Rear wall between a dark chamber and an electronics bay; 1,500 a year. Datum: its front face, centre plane (x right, seen from the front), bench (z).

Chamber:
- Floor at z 20, M3 at x ±80, 11 mm ahead.
- Side walls, M3 at x ±150, z 55, 180, 305.
- Roof: top at z 337, ending 2.5 mm ahead; no light may enter there.

Behind:
- Camera unit, 1.8 kg, centred 45 mm back: M4 on a 110 mm square about z 251; lens 42 mm across at z 290.
- Supply: M3 at (-133, 168), (-49, 52).
- Control board: M3 at x -5 and 115, z 100 and 170.
- Cover posts: M4 at x ±120, z 194, 300.
- Earth lead: M4 stud at (-25, 45).

Drawer:
- Magnet on an M4 stud at (0, 62), 30 N.
- Snap-in switch 12 x 18 at (55, 62).

Cabinet brackets lie against the front face, outside the side walls: M3 at (±163.6, 180), (±161.8, 280), screwed from behind.

Lamp cables need 14 mm grommets at x ±122, z 215.

Everything here hangs on one plane, so one flat sheet carries it: 2 mm DC01, laser-cut in one go so that the hole patterns agree, then bent at top and foot.

The top lip turns 20 mm forward over the roof with a 1 mm gap. It covers the roof's last 15.5 mm, so light would need two turns to get in, and sealant closes the slot at the roof's end. The foot has a 20 mm tab for the two floor screws.

The main sheet is 310 mm wide. Two ears widen it to 336 mm between z 170 and 290, just enough to reach the cabinet's brackets.

The camera unit bears on the sheet with 1.8 x 9.81 x 0.045 = 0.8 Nm, spread over four screws 110 mm apart. Clinch nuts serve it, the supply, the posts and the catch, since the chamber side is closed later. The lens looks through a 43 mm hole, 1 mm wider than itself.

CAD program (CadQuery, mm):

```python
"""Bulkhead. x and z are as in the brief; y runs rearward, with the front face at y = 355."""

from math import atan, cos, sin
import cadquery as cq

SHELL_WALL = 3.7
SIDE_FACET = ((180, 330, 25), (1, -0.012, 0.018))  # a point on it and its outward normal
SHELL_BRACKET_Z = 230
SHELL_BRACKET_HOLES = ((-10.2, -50), (-10.2, 50))
EARS = (336, 120)
SHEET = 2
BEND = 2
RELIEF = 2
TAB = 20
FLOOR_Z, ROOF_Z, REAR_Y = 20, 335, 355
CHASSIS_X, SEAM_X, TAB_X, TAB_SCREW_X, TAB_SCREW, LIP_GAP = 155, 150, 122, 80, 11, 1
AXIS_Z = 290
SEAM_BORE = 3.8
CATCH_AT = (0, 62)
SWITCH_AT = (55, 62)
SWITCH_BODY = (12, 18)
FILTER_R = 39
HOUSING_HOLES = 110
LENS_BORE = 43
STANDOFF_D = 4.2
GROMMET_D = 14
CONTROL_AT = (55, 135)
CONTROL_HOLES = [(x, y) for x in (-60, 60) for y in (-35, 35)]
SUPPLY_AT = (-91, 110)
SUPPLY_HOLES = ((42, 58), (-42, -58))
BULKHEAD_EARTH_AT = (25, 45)
CLINCH = {3: 4.2, 4: 5.4}


def both(*points):
    return [(side * u, v) for side in (1, -1) for u, v in points]


def square(pitch, v=0):
    return both((pitch / 2, v - pitch / 2), (pitch / 2, v + pitch / 2))


def shell_screws():
    """Places (x, z) of the shell brackets' screws; the brackets lean with the shell's side."""
    normal = cq.Vector(*SIDE_FACET[1])
    inside = cq.Vector(*SIDE_FACET[0]) - normal.normalized() * SHELL_WALL
    seat = inside.x - (normal.y * (REAR_Y - inside.y) + normal.z * (SHELL_BRACKET_Z - inside.z)) / normal.x
    lean = atan(normal.z)
    return both(*((seat + u * cos(lean) - v * sin(lean), SHELL_BRACKET_Z + u * sin(lean) + v * cos(lean))
                  for u, v in SHELL_BRACKET_HOLES))


def holes(points, d):
    """Cutters through the rear wall at (x, z)."""
    return (
        cq.Workplane("XZ", origin=(0, REAR_Y + SHEET + 1, 0))
        .pushPoints(points)
        .circle(d / 2)
        .extrude(SHEET + 2)
    )


def make_bulkhead():
    """The chamber's rear wall; it carries the optics, the supply and the control board."""
    outer = REAR_Y + SHEET
    top = ROOF_Z + 2 * SHEET + LIP_GAP
    bend = BEND + SHEET
    deep = SHEET + BEND + RELIEF

    # wall and its top lip
    wall = (
        cq.Workplane("YZ")
        .moveTo(REAR_Y, FLOOR_Z)
        .lineTo(outer, FLOOR_Z)
        .lineTo(outer, top - bend)
        .tangentArcPoint((-bend, bend))
        .lineTo(outer - TAB, top)
        .lineTo(outer - TAB, top - SHEET)
        .lineTo(REAR_Y - BEND, top - SHEET)
        .tangentArcPoint((BEND, -BEND))
        .close()
        .extrude(CHASSIS_X, both=True)
    )

    # ears for the shell brackets
    ears = (
        cq.Workplane("XZ", origin=(0, outer, SHELL_BRACKET_Z))
        .rect(*EARS)
        .extrude(SHEET)
        .edges("|Y")
        .fillet(4)
    )
    wall = wall.union(ears)

    # relief and leg of the floor tab
    relief = cq.Workplane("XY", origin=(0, REAR_Y + SHEET / 2, FLOOR_Z - 1)).box(
        2 * (TAB_X + RELIEF), SHEET + 2, deep + 1, centered=(True, True, False)
    )
    leg = (
        cq.Workplane("YZ")
        .moveTo(outer, FLOOR_Z + deep)
        .lineTo(outer, FLOOR_Z + bend)
        .tangentArcPoint((-bend, -bend))
        .lineTo(outer - TAB, FLOOR_Z)
        .lineTo(outer - TAB, FLOOR_Z + SHEET)
        .lineTo(REAR_Y - BEND, FLOOR_Z + SHEET)
        .tangentArcPoint((BEND, BEND))
        .lineTo(REAR_Y, FLOOR_Z + deep)
        .close()
        .extrude(TAB_X, both=True)
    )
    wall = wall.cut(relief).union(leg)

    # clinch nuts
    tab_nuts = (
        cq.Workplane("XY", origin=(0, 0, FLOOR_Z - 1))
        .pushPoints(both((TAB_SCREW_X, REAR_Y - TAB_SCREW)))
        .circle(CLINCH[3] / 2)
        .extrude(SHEET + 2)
    )
    supply = [(SUPPLY_AT[0] - u, SUPPLY_AT[1] + v) for u, v in SUPPLY_HOLES]
    housing = square(HOUSING_HOLES, AXIS_Z - FILTER_R)
    spacers = both((120, 194), (120, 300))
    wall = (
        wall.cut(tab_nuts)
        .cut(holes(supply, CLINCH[3]))
        .cut(holes(housing + spacers + [CATCH_AT], CLINCH[4]))
    )

    # screws, earth stud, lens, control board and grommets
    seam = both((SEAM_X, 55), (SEAM_X, 180), (SEAM_X, 305))
    control = [(CONTROL_AT[0] + x, CONTROL_AT[1] + y) for x, y in CONTROL_HOLES]
    wall = (
        wall.cut(holes(shell_screws() + seam, SEAM_BORE))
        .cut(holes([(-BULKHEAD_EARTH_AT[0], BULKHEAD_EARTH_AT[1])], 4))
        .cut(holes([(0, AXIS_Z)], LENS_BORE))
        .cut(holes(control, STANDOFF_D))
        .cut(holes(both((122, 215)), GROMMET_D))
    )

    # switch
    switch = (
        cq.Workplane("XZ", origin=(SWITCH_AT[0], outer + 1, SWITCH_AT[1]))
        .rect(SWITCH_BODY[0] + 2 * 0.15, SWITCH_BODY[1] + 2 * 0.15)
        .extrude(SHEET + 2)
        .edges("|Y")
        .fillet(0.5)
    )
    return wall.cut(switch)


result = make_bulkhead()
```
